Three of these share the torque in the last stage of a robot joint, so 4,500 are needed a year.

The gears are module 0.4, 20°. Each planet meshes with a 12-tooth sun (shift +0.7, tips 6 mm) and a fixed 84-tooth ring (shift +3.11, bore 34.7 mm, roots 36.5 mm). Its centre is 10.2 mm from the joint's axis.

It turns on a hardened 4.01 mm axle, on bare needles 1.5 mm thick in a cage 10 mm long. The carrier's faces are 10.6 mm apart, with a 0.2 mm hard washer on each.

At the half-second overload the sun pushes with 783 N and the ring with 720 N, so the axle takes 1,503 N. Speed on the axle is up to 155 rpm, in grease. Play matters here: every 0.01 mm on the axle shows as 3.4 arcminutes at the arm.

With 38 teeth the natural centre distance to the sun is 0.4 × (12 + 38)/2 = 10.0 mm. The sun's own shift and a small one of -0.165 here bring it to 10.2, and the ring's shift suits the same circle. The tips come to 15.87 mm.

The needles roll directly in the bore, which must therefore be hard and exact. 16MnCr5 is turned, hobbed, case-hardened and then ground in the bore to 7.015 mm. That leaves 0.005 mm of play, or 1.7 arcminutes. Between bore and tooth roots there is 3.5 mm of steel.

The face is 10 mm wide, as long as the needle cage, and leaves 0.1 mm at each washer. The teeth are thinned by just 0.02 mm, enough for small errors in the axle's position. That costs about 7 arcminutes at the arm, four times as much as the needles' play. Chamfers of 0.3 mm break the tooth ends.

The model, in build123d:

```python
"""Output planet."""

import math
from build123d import *

SLIP = 0.04  # the teeth are drawn this much larger across their tips, and the blank trims them
LEAD_IN = 0.3
EDGE = 0.15
AXLE_D = 4
MODULE, PRESSURE_ANGLE = 0.4, 20
PLANET_TEETH = 38
PLANET_SHIFT = -0.165
OUTPUT_THINNING = 0.02  # off each tooth; with 0.01 off the ring's teeth too, it leaves about 0.025 of room on the centre distance, toward sun and ring alike
INPUT_THINNING = 0.06  # off each tooth of the first stage's planets, which are not built here
PLANET_D = MODULE * (PLANET_TEETH + 2 + 2 * PLANET_SHIFT)
OUTPUT_AXLE_D, NEEDLE_D, NEEDLE_PLAY = AXLE_D + 0.01, 1.5, 0.005  # a 4 m6 pin; the needles are graded to this play
NEEDLE_BORE = OUTPUT_AXLE_D + 2 * NEEDLE_D + NEEDLE_PLAY
BUSH_D = 7
OUTPUT_FACE = 10
INPUT_FACE = 4
OUTPUT_PLANET, INPUT_PLANET = [(
    [(PLANET_D, 0, LEAD_IN), (PLANET_D, face, LEAD_IN)],
    [(bore, 0, EDGE), (bore, face, EDGE)]) for face, bore in ((OUTPUT_FACE, NEEDLE_BORE), (INPUT_FACE, BUSH_D))]


def polar(radius, angle):
    return radius * math.cos(math.radians(angle)), radius * math.sin(math.radians(angle))


def spaced(count, first=0):
    return [first + k * 360 / count for k in range(count)]


def chamfered(outline):
    """Outside and inside as points (radius, z), with the chamfers cut."""
    outside, inside = outline
    loop = outside + inside[::-1]
    spots = [Vector(corner[0] / 2, corner[1]) for corner in loop]
    sides = [], []
    for k, (corner, spot) in enumerate(zip(loop, spots)):
        neighbours = spots[k - 1], spots[(k + 1) % len(loop)]
        cut = [spot + (other - spot).normalized() * corner[2] for other in neighbours] if corner[2:] else [spot]
        sides[k >= len(outside)].extend((p.X, p.Y) for p in cut)
    return sides[0], sides[1][::-1]


def half_section(outline):
    outside, inside = chamfered(outline)
    with BuildSketch(Plane.XZ) as section:
        Polygon(*outside, *inside[::-1], align=None)
    return section.sketch


def flank(teeth, shift, thinning, root_d, tip_d):
    """An involute flank from root to tip, as (radius, degrees from the tooth's middle)."""
    alpha = math.radians(PRESSURE_ANGLE)
    base = MODULE * teeth / 2 * math.cos(alpha)
    half = (math.pi / 2 + 2 * shift * math.tan(alpha) - thinning / MODULE) / teeth + math.tan(alpha) - alpha
    radii = [(root_d + (tip_d - root_d) * k / 5) / 2 for k in range(6)]
    rolls = [math.acos(min(base / r, 1)) for r in radii]
    return [(r, math.degrees(half - math.tan(a) + a)) for r, a in zip(radii, rolls)]


def root_circle(teeth, shift):
    return MODULE * (teeth - 2.5 + 2 * shift)


OUTPUT_PLANET_FLANK, INPUT_PLANET_FLANK = [
    flank(PLANET_TEETH, PLANET_SHIFT, thinning, root_circle(PLANET_TEETH, PLANET_SHIFT), PLANET_D + SLIP) for thinning in (OUTPUT_THINNING, INPUT_THINNING)]


def toothed(teeth, side):
    """A gear's outline, with a tooth on +x."""
    (root, at_root), (tip, at_tip) = side[0], side[-1]
    tooth = [Edge.make_spline([Vector(polar(r, -off)) for r, off in side]),
             Edge.make_three_point_arc(polar(tip, -at_tip), polar(tip, 0), polar(tip, at_tip)),
             Edge.make_spline([Vector(polar(r, off)) for r, off in side[::-1]]),
             Edge.make_three_point_arc(polar(root, at_root), polar(root, 180 / teeth), polar(root, 360 / teeth - at_root))]
    return Face(Wire([edge.rotate(Axis.Z, angle) for angle in spaced(teeth) for edge in tooth]))


outline = OUTPUT_PLANET
teeth = PLANET_TEETH
side = OUTPUT_PLANET_FLANK

with BuildPart() as gear:
    revolve(half_section(outline), Axis.Z)
    extrude(toothed(teeth, side), outline[0][-1][1], mode=Mode.INTERSECT)

result = gear.part
```
